A compressed-air filter and a lubricator each need a pressure-tight piece between the head and a narrower bowl, which makes 6,000 pieces a year. Measured down from the head's lower face, it takes the head's M88 × 2 male thread, 14 mm long with an 85 × 3 mm O-ring at its root, and ends 74 mm lower on the bowl's flange, where it receives a 70.2 mm spigot, 8 mm high with a 67 × 2 mm O-ring, and a ring nut threaded M78 × 1.5 that reaches 9.5 mm up from that end. Proof at 30 bar pulls with 19 kN at the head and 12 kN at the bowl; both joints are undone by hand for service, a 55 mm wide filter insert must pass through, and the air is wet and oily at 5 to 50 °C.

One casting serves both devices, so 6,000 a year share a pressure die in aluminium A380. Threads and seal seats are turned afterwards.

The body is a cone between the two thread sizes. Its upper bore is 90.1 mm at the mouth, which squeezes the 3 mm O-ring by 15%, low enough for a joint undone by hand. The lower bore is 70.4 mm for the bowl's O-ring and also lets the 55 mm insert out. Both mouths are chamfered, so that the rings slide in uncut.

The thinnest wall is 2.7 mm, at the relief behind the M78 thread. At proof it sees 3.0 × 35.2/2.7 = 39 MPa round the hoop, and 11.7 kN/620 mm² = 19 MPa along the axis.

Twenty-four ribs, 0.8 mm high, give the hand a grip on the 98 mm band. They run along the die's pull and narrow downward, so they need no slides.

CAD program (build123d, mm):

```python
"""Adapter."""

from collections import namedtuple
from math import floor, radians, tan
from build123d import *

SQUEEZE = 0.2
SERVICE_SQUEEZE = 0.15


class Ring(namedtuple("Ring", "bore cord squeeze", defaults=[SQUEEZE])):
    """An O-ring and the room that it takes."""
    gland = property(lambda s: s.bore + 2 * (1 - s.squeeze) * s.cord)
    width = property(lambda s: 1.5 * s.cord)
    lead = property(lambda s: 0.4 * s.cord)


class Thread(namedtuple("Thread", "d pitch length ring", defaults=[None])):
    """A screwed joint, measured from its shoulder; its O-ring lies in the relief of the male thread."""
    core = property(lambda s: floor(10 * (s.d - s.pitch) + 0.01) / 10)
    relief = property(lambda s: s.ring.width if s.ring else round(1.6 * s.pitch, 1))
    root = property(lambda s: s.ring.bore if s.ring else round(s.d - 1.5 * s.pitch, 1))
    tapped = property(lambda s: s.length + s.pitch / 2)
    depth = property(lambda s: s.length + 2 * s.pitch)


DRAFT = 0.75
HEAD_THREAD = Thread(88, 2, 14, Ring(85, 3, SERVICE_SQUEEZE))
RING_THREAD = Thread(78, 1.5, 10)
ADAPTER_D, ADAPTER_BAND, ADAPTER_NECK_D, ADAPTER_CONE, ADAPTER_H = 98, 21.5, 79, 58, 74
RIBS, RIB_W, RIB_H = 24, 2.4, 0.8
BOWL_RING = Ring(67, 2, SERVICE_SQUEEZE)
RING_D = 85


def lean(height, angle=DRAFT):
    return abs(height) * tan(radians(angle))


def turned(*points):
    """A solid about z from its half section (r, z); a third number rounds that corner."""
    with BuildPart() as solid:
        with BuildSketch(Plane.XZ) as half:
            with BuildLine():
                Polyline(*[p[:2] for p in points], close=True)
            make_face()
            for r, z, radius in (p for p in points if len(p) == 3):
                fillet(half.vertices().sort_by_distance((r, z, 0))[0], radius)
        revolve(axis=Axis.Z)
    return solid.part


def cored(outline):
    """The solid between an outline and the axis."""
    return turned((0, outline[0][1]), *outline, (0, outline[-1][1]))


def groove(root, z, width):
    return turned((root / 2, z), (root / 2 + 6, z), (root / 2 + 6, z + width), (root / 2, z + width))


def stud(thread, z=0):
    """The outline of a male thread, from its tip up to a shoulder at z."""
    r, lead = thread.d / 2, 0.7 * thread.pitch
    return [(r - lead, z - thread.length), (r, z - thread.length + 1.2 * thread.pitch), (r, z)]


def relief(thread, z=0):
    return groove(thread.root, z - thread.relief, thread.relief)


def mouth(thread):
    """The outline of the chamfer, and of the O-ring's seat, in front of a female thread."""
    if not thread.ring:
        return [(thread.d / 2 + 0.3, 0), (thread.d / 2, -0.3)]
    r = thread.ring.gland / 2
    return [(r + lean(thread.ring.lead, 30), 0), (r, -thread.ring.lead), (r, -thread.ring.width), (thread.d / 2, -thread.ring.width)]


def socket(thread, depth=None):
    """The room of a female thread below z = 0: tapped through to depth, or blind with a run-out."""
    if depth:
        return cored([*mouth(thread), (thread.d / 2, -depth)])
    return cored([*mouth(thread), (thread.d / 2, -thread.tapped), (thread.core / 2, -thread.tapped), (thread.core / 2, -thread.depth)])


def grip_ribs(d, top, bottom):
    """Ribs round a band of diameter d at its top, which narrow downward with its draft."""
    with BuildPart() as ribs:
        with BuildSketch(Plane((0, 0, top), (1, 0, 0), (0, 0, -1))):
            with PolarLocations(d / 2 - 1, RIBS):
                RectangleRounded(2 * (1 + RIB_H), RIB_W + 0.4, 0.9)
        extrude(amount=top - bottom, taper=1)
    return ribs.part


ADAPTER_SHOULDER = RING_THREAD.length - ADAPTER_H
BOWL_SEAT = [(BOWL_RING.gland / 2 + 0.6, -ADAPTER_H), (BOWL_RING.gland / 2, 1.5 - ADAPTER_H), (BOWL_RING.gland / 2, 4 - ADAPTER_CONE)]


def adapter_casting():
    band, neck, waist = ADAPTER_D / 2 - lean(ADAPTER_BAND, 1), ADAPTER_NECK_D / 2, BOWL_RING.gland / 2 - 0.5
    with BuildPart() as adapter:
        add(cored([(ADAPTER_D / 2, 0), (band, -ADAPTER_BAND), (neck + 0.4, -ADAPTER_CONE, 12), (neck - 0.1, -ADAPTER_H)]))
        add(grip_ribs(ADAPTER_D, 0, -ADAPTER_BAND - 0.5))
        add(cored([(HEAD_THREAD.core / 2 - 0.3, 0), (HEAD_THREAD.core / 2 - 1.1, -ADAPTER_BAND, 5), (waist, -ADAPTER_CONE), (waist - 0.6, -ADAPTER_H)]), mode=Mode.SUBTRACT)
    return adapter.part


with BuildPart() as adapter:
    add(adapter_casting())
    add(socket(HEAD_THREAD), mode=Mode.SUBTRACT)
    add(turned(*stud(RING_THREAD, ADAPTER_SHOULDER), (RING_D / 2, ADAPTER_SHOULDER), (RING_D / 2, -ADAPTER_H)), mode=Mode.SUBTRACT)
    add(relief(RING_THREAD, ADAPTER_SHOULDER), mode=Mode.SUBTRACT)
    add(cored(BOWL_SEAT), mode=Mode.SUBTRACT)

result = adapter.part
```
